- Needed: the right-hand link between the floor of a model helicopter and its rear pylon.
- Distances run forward from the rearmost of its two floor screws, heights from the floor's underside. Screws are M3.
- Floor lip: face 29.9 mm from the middle plane, screws at (0, 9.5) and (36, 9.5).
- Pylon plate: face 14.9 mm from the middle plane, screws at (-24, 115) and (-9, 115). The plate's lower edge is about 106 high.
- A diagonal brace ends on the outside at (-20, 26).
- A servo stands on the pylon plate from 5 mm forward, above 117.
- Battery packs 42 mm wide slide out between this frame and its opposite number.
- Above them a drive belt runs fore and aft between the two frames, 37 mm wide over both its runs and from 77 to 95 high.
- In a 3 g landing 27 N passes up each side, or 55 N if one wheel lands first.
- Ten a year.

The pylon's face lies 15 mm further in than the floor's, and neither the 42 mm packs nor the 37 mm belt would pass between frames at the pylon's width. The frame therefore stays outside up to 90 mm high, steps in over the next 16 mm, and lies on the pylon plate from there. The step clears the belt's upper edge by nearly 5 mm, so it can't start much lower.

One piece of 1.9 mm 5052, laser-cut and bent twice, does that without spacers. The step bends the sheet: 55 N across 15 mm is 0.83 N m, and a 29 mm wide arm sees 47 MPa. The arm's front edge stops about 7 mm short of the servo.

Below, the plate widens to reach both floor screws, with a sloping front edge between arm and foot. The brace's hole sits in the flat lower part, away from the bends. There is also a 15 mm hole in the broad part.

CAD program (CadQuery, mm):

```python
"""Rear frame right.

x points forward and y up: the rear floor screw is at x = 86, and the floor's underside at y = 80. z points outward from the floor lip's face."""

import math
import cadquery as cq

M3_CLEAR = 3.4
SHEET = 1.9
POST = 15
FLOOR_Z = 80
KEEL_Z = 89.5
REAR_TABS = [(62, 195), (77, 195)]
REAR_KEEL = [86, 122]
REAR_JOGGLE = (170, 186)
BRACE_FOOT = (66, 106)


def joggle(heights):
    """A lower frame turns in from the floor's width to the narrow plates."""
    start, end = heights
    shift = SHEET * math.tan(math.atan2(POST, end - start) / 2)
    underside = [(FLOOR_Z - 5, 0), (start, 0), (end, -POST), (end + 25, -POST)]
    top = [(FLOOR_Z - 5, SHEET), (start + shift, SHEET), (end + shift, SHEET - POST), (end + 25, SHEET - POST)]

    def bend_edges(a, b):
        return cq.selectors.NearestToPointSelector((0, *a)) + cq.selectors.NearestToPointSelector((0, *b))

    # The inside of each bend has the sheet's thickness as its radius
    return (
        cq.Workplane("YZ")
        .polyline(underside + top[::-1])
        .close()
        .extrude(150, both=True)
        .edges(bend_edges(underside[1], top[2]))
        .fillet(SHEET)
        .edges(bend_edges(top[1], underside[2]))
        .fillet(2 * SHEET)
    )


def make_rear_frame_right():
    end = REAR_JOGGLE[1] + 16
    outline = (
        cq.Workplane("XY", origin=(0, 0, -POST - 5))
        .polyline([(55, FLOOR_Z + 1), (130, FLOOR_Z + 1), (130, 97), (84, 145), (84, end), (55, end)])
        .close()
        .extrude(POST + 10)
        .edges("|Z")
        .fillet(3)
        .faces(">Z")
        .workplane(origin=(0, 0, 0))
        .pushPoints([(92, 112)])
        .hole(15)
        .faces(">Z")
        .workplane(origin=(0, 0, 0))
        .pushPoints([*[(x, KEEL_Z) for x in REAR_KEEL], BRACE_FOOT, *REAR_TABS])
        .hole(M3_CLEAR)
    )
    return joggle(REAR_JOGGLE).intersect(outline)


result = make_rear_frame_right()
```
